This part closes the palm side of a robot hand and backs a soft grip pad under a 10 N grasp; 200 are needed a year. From the wrist face, x runs to the fingers, y to the thumb and z out of the back. It meets the palm shell at z = -14 up to x = 44, rising to z = -9 from x = 65. The shell offers a 4.6 mm socket at (80.8, 35.2), a matching slot at (69.6, -40.3), and a screw point at (2.6, 0) on a face at z = -28.1. Its wrist flange fills the first 5 mm of x, but for a slot 8.6 mm wide at that screw point. The controller board, 1.6 mm thick, stands from x = 8.6, and the cover holds its lower edge at z = -24.4. Drives reach z = -31 near x = 45. The thumb root turns about y = 27, z = -25 between x = 15 and 39. Its crank turns about y = 7, z = -23 between x = 20.6 and 30.7, and sweeps a radius of 12 mm. Knuckles at (108, 32), (108, 9), (108, -14) and (92, -38.5) fold 90° toward the palm, each with a 0.7 mm cable crossing the front edge. They stand at z = 0, the last at z = -6, and fan out by 4, 0, -4 and -11°; the last is also rolled by 6°. The pad has five 3 mm studs, at (29, -9), (68, -27), (72, 28) and (84, ±10.75). It works indoors at up to 46 °C.

The cover carries little but the grasp, so a 1.8 mm PLA skin is enough, and it leaves room over the drives at z = -31. It is printed rim down, with support inside and under the rim, because the spigots stand 1.2 mm past the rim and the rim itself steps by 5 mm. That keeps support marks off the visible face; those on the rim are cleaned off before it meets the shell.

Two 4.3 mm spigots, 1.2 mm high, enter the shell's socket and slot. The round socket locates and the slot only clocks, so shrinkage between them does no harm. A screw from the shell's side enters the middle of each spigot. At the wrist an 8 mm wide tab takes the third screw from the palm side.

The thumb's side is cut away for its swing. Without the cutaway's corner at (31.2, 3.5), between those at (28.5, 1.5) and (33, 10), the crank's relief would leave a sliver of skin about 0.2 mm thick at (31, 6), which would break off. With it, the skin there, which runs just under the pad's edge, is at least 0.6 mm thick. The front edge is scalloped for the folded fingers and has a 2.4 mm notch for each cable. The pad lies in a recess 0.4 mm deep, which leaves 1.4 mm of skin behind it, measured along z, or 1.2 mm square to the surface where the palm slopes most. Its studs pull through five 3 mm holes, whose bosses end in level seats so that the studs catch evenly on the curved skin.

The model, in build123d:

```python
"""Palm cover."""

import functools
import math
from build123d import *

CUT, KEEP = Mode.SUBTRACT, Mode.INTERSECT
SIDE_PLAY = 0.3  # clearance to the cover's neighbours
PRINT_SWELL = 0.1  # the shell's wrist flange may print this much proud, so the cover's edge stands back from it
PILOT = 1.6
WIDE_CLEAR = 2.6
FLEX = 90  # of each joint; with all three of a finger bent alike, its tip meets the palm at 86 to 89
PAD_HALF = 8.2
SEAT_Z = 3.3
SADDLE_HALF = 7
SADDLE_REAR = -14.6
SADDLE_LUG = 8
BASE_PULLEY = (-16.2, -6.5)
SADDLE_FOOT = BASE_PULLEY[1] - 3.8  # the lower end of that pulley's fork
COVER_NOTCH = 12.5
KNUCKLES = {"index": (108, 32, 0, 4, 0), "middle": (108, 9, 0, 0, 0), "ring": (108, -14, 0, -4, 0), "little": (92, -38.5, -6, -11, 6)}  # x, y, z, fan, roll
CRANK_R = 8.5
CRANK_Y = 7
CRANK_Z = -23
LINK_EYE = 7
PALM_ROWS = [(0, -27.9, 27.9, -31, 17.4, 3.3, 2.2), (4.5, -29.5, 30, -32, 17.6, 3.4, 2.2),
             (15, -34, 37.5, -34.6, 18.1, 3.7, 2.4), (26, -37.6, 43.7, -35.5, 18.4, 3.9, 2.6), (38, -40.6, 46.6, -35.2, 18.5, 4.1, 2.8),
             (50, -43, 47.2, -34.2, 18.6, 4.2, 2.9), (65, -45.6, 46.2, -29.8, 18.6, 4.3, 3), (80, -48, 44.4, -22, 18.6, 4.4, 3.2), (94, -48, 42.6, -16, 18.4, 4.4, 3.4),
             (108, -47, 41, -12, 18, 4.4, 3.6)]
PALM_MID, WALL, PARTING, SKIRT = -5, 1.8, -9, -14
ROOM_FRONT, COVER_FRONT, FIST_ROOM = 92.8, 99, 12.7
RIM = [(-1, SKIRT), (44, SKIRT), (65, PARTING)]
WRIST_T = 5
COVER_SCREWS = [(80.8, 35.2), (69.6, -40.3)]
COVER_PEG_D = 4.3
TAB_SCREW, TAB_HALF, TAB_Z = (2.6, 0), 4, (-30, -28.2)  # the cover's third screw, reached with the hand on its arm
PALM_PAD = [(13, -26, 11), (32, 4, 10), (48, 11, 12), (59, 37, 3), (89, 35, 3), (90, -17, 4), (76, -23, 10), (70, -35, 9)]
PAD_SUNK = 0.4
STUD_D = 3
PAD_STUDS = [(29, -9), (68, -27), (72, 28), (84, -10.75), (84, 10.75)]
BOARD_X, BOARD_T = 8.6, 1.6
BOARD_OUTLINE = [(-27, -13), (-22.4, -20.4), (-16, -24.4), (14, -24.4), (21, -18), (21, 13), (-19, 13), (-27, 6)]


def outline(points, plane):
    """A polygon on the plane; a third number rounds that corner."""
    with BuildSketch(plane) as sketch:
        Polygon(*[p[:2] for p in points], align=None)
        for p in points:
            if len(p) == 3:
                fillet(sketch.vertices().sort_by_distance(p[:2])[0], p[2])
    return sketch.sketch


def across(points, width, mode=Mode.ADD, at=Location()):
    """A side profile (x, z), extruded evenly to both sides."""
    extrude(at * outline(points, Plane.XZ.offset(-width / 2)), width, mode=mode)


def upright(points, z0, z1, mode=Mode.ADD, at=Location()):
    """A plan (x, y), extruded from z0 to z1."""
    extrude(at * outline(points, Plane.XY.offset(z0)), z1 - z0, mode=mode)


def lengthwise(points, x0, x1, mode=Mode.ADD):
    """A section (y, z), extruded from x0 to x1."""
    extrude(outline(points, Plane.YZ.offset(x0)), x1 - x0, mode=mode)


def corners(u, v, *radius):
    return [(u[0], v[0], *radius), (u[1], v[0], *radius), (u[1], v[1], *radius), (u[0], v[1], *radius)]


def post(xy, d, z0, z1, mode=Mode.ADD, at=Location()):
    """A round boss or hole along z."""
    with Locations(at * Pos(*xy, (z0 + z1) / 2)):
        Cylinder(d / 2, abs(z1 - z0), mode=mode)


def axial(yz, d, x0, x1, mode=Mode.ADD):
    """A round boss or hole along x."""
    post(yz, d, x0, x1, mode, Plane.YZ.location)


def half_round(half, depth, x0, x1, top):
    """A bar with a link's half-round palm side."""
    with BuildPart() as bar:
        lengthwise([(half, top), (-half, top), (-half, -depth, half - 0.3), (half, -depth, half - 0.3)], x0, x1)
    return bar.part


SEATS = {name: Pos(x, y, z) * Rot(0, 0, fan) * Rot(roll, 0, 0) for name, (x, y, z, fan, roll) in KNUCKLES.items()}


def palm_section(x, y0, y1, z0, z1, full_back, full_palm, grow):
    """A closed curve of two superellipses that meet at PALM_MID."""
    middle, half, points = (y0 + y1) / 2, (y1 - y0) / 2 + grow, []
    for k in range(25):
        c, s = math.cos(k * math.pi / 12), math.sin(k * math.pi / 12)
        full, high = (full_back, z1 - PALM_MID + grow) if s > 0 else (full_palm, PALM_MID - z0 + grow)
        reach = (abs(c) ** full + abs(s) ** full) ** (-1 / full)
        points.append(Vector(x, middle + half * c * reach, PALM_MID + high * s * reach))
    rises = [Vector(0, 0, points[k].Z - PALM_MID) for k in (1, 13)]
    return Wire([Edge.make_spline(arc, [rise, -rise], parameters=list(range(13)), scale=False) for arc, rise in zip((points[:13], points[12:]), rises)])


@functools.cache
def palm_body(grow=0.0):
    """The skin of the palm, grown or shrunk all round."""
    return Solid.make_loft([palm_section(*row, grow) for row in PALM_ROWS])


def finger_pocket(seat, depth):
    """Room for a knuckle block and its saddle."""
    side = [(8, SADDLE_HALF + SIDE_PLAY), (SADDLE_REAR - 1, SADDLE_HALF + SIDE_PLAY), (-20, SADDLE_LUG / 2 + 0.4)]
    upright([*side, *[(x, -y) for x, y in side[::-1]]], -depth, SEAT_Z, CUT, seat)


def cover_room():
    with BuildPart() as room:
        add(palm_body(-WALL))
        upright([(0, -60), (73, -60), (78.8, -29.2), (81.7, -29.2), (82.4, -24), (ROOM_FRONT, -22), (ROOM_FRONT, 60), (0, 60)], -40, 30, KEEP)
    return room.part


def pad_prism():
    with BuildPart() as prism:
        upright(PALM_PAD, -45, PARTING)
    return prism.part


def stud_seats():
    """Level seats inside the cover, behind which the pad's studs catch."""
    return [Pos(x, y, 1.4 + min(p.Z for p, _ in palm_body(-WALL).find_intersection_points(Axis((x, y, -60), (0, 0, 1))))) for x, y in PAD_STUDS]


@functools.cache
def make_palm_cover():
    with BuildPart() as cover:
        add(palm_body())
        upright([(WRIST_T + PRINT_SWELL, -60), (78, -60), (84.4, -26), (COVER_FRONT, -23), (COVER_FRONT, 60), (WRIST_T + PRINT_SWELL, 60)], -45, PARTING, KEEP)
        across([*RIM, (RIM[-1][0], 0), (-1, 0)], 120, CUT)
        add(cover_room(), mode=CUT)
        with BuildPart():
            for x, y in COVER_SCREWS:
                upright(corners((x - 2.6, x + 2.6), sorted((y - math.copysign(2.6, y), 1.5 * y)), 2.5), -40, PARTING)
            upright(corners((WRIST_T, WRIST_T + 5), (-TAB_HALF, TAB_HALF)), -40, TAB_Z[1])
            upright(corners((BOARD_X - 2, BOARD_X + BOARD_T + 2), (6.5, 10.5)), -40, BOARD_OUTLINE[2][1] + 1.6)
            for seat in stud_seats():
                post((0, 0), STUD_D + 2.4, -10, 0, at=seat)
            add(palm_body(-WALL / 2), mode=KEEP)
        for xy in COVER_SCREWS:
            post(xy, COVER_PEG_D, PARTING, PARTING + 1.2)
            post(xy, PILOT, PARTING - 5.8, PARTING + 2, CUT)
        upright(corners((SIDE_PLAY, WRIST_T + 1), (-TAB_HALF, TAB_HALF)), *TAB_Z)
        post(TAB_SCREW, WIDE_CLEAR, *TAB_Z, CUT)
        upright(corners((BOARD_X - SIDE_PLAY, BOARD_X + BOARD_T + SIDE_PLAY), (6, 11)), BOARD_OUTLINE[2][1] - SIDE_PLAY, PARTING, CUT)
        # Cut away for the thumb and its link, and scalloped for the bent fingers; the corner at (31.2, 3.5) takes away a sliver beside the crank's relief
        upright([(0, 19), (12, 17.5), (19.5, 11.3, 2), (20, 1.5, 2), (28.5, 1.5, 2), (31.2, 3.5), (33, 10, 2), (40, 15, 3), (41, 30), (47, 60), (0, 60)], -45, 0, CUT)
        axial((CRANK_Y, CRANK_Z), 2 * (CRANK_R + SIDE_PLAY) + LINK_EYE, 20.2, 31.1, CUT)
        for seat in SEATS.values():
            finger_pocket(seat, 9.8)
            across(corners((-20, SADDLE_REAR + 0.7), (SADDLE_FOOT - 0.5, 0)), SADDLE_LUG + 0.8, CUT, seat)
            add(seat * Rot(0, FLEX, 0) * half_round(PAD_HALF + 0.7, FIST_ROOM, -5, 40, 20), mode=CUT)
            across(corners((-20, 0), (-COVER_NOTCH, 0)), 2.4, CUT, seat)
        for seat in stud_seats():
            post((0, 0), STUD_D, -10, 1, CUT, seat)
        add(pad_prism() - palm_body(-PAD_SUNK), mode=CUT)
    return cover.part


result = make_palm_cover()
```
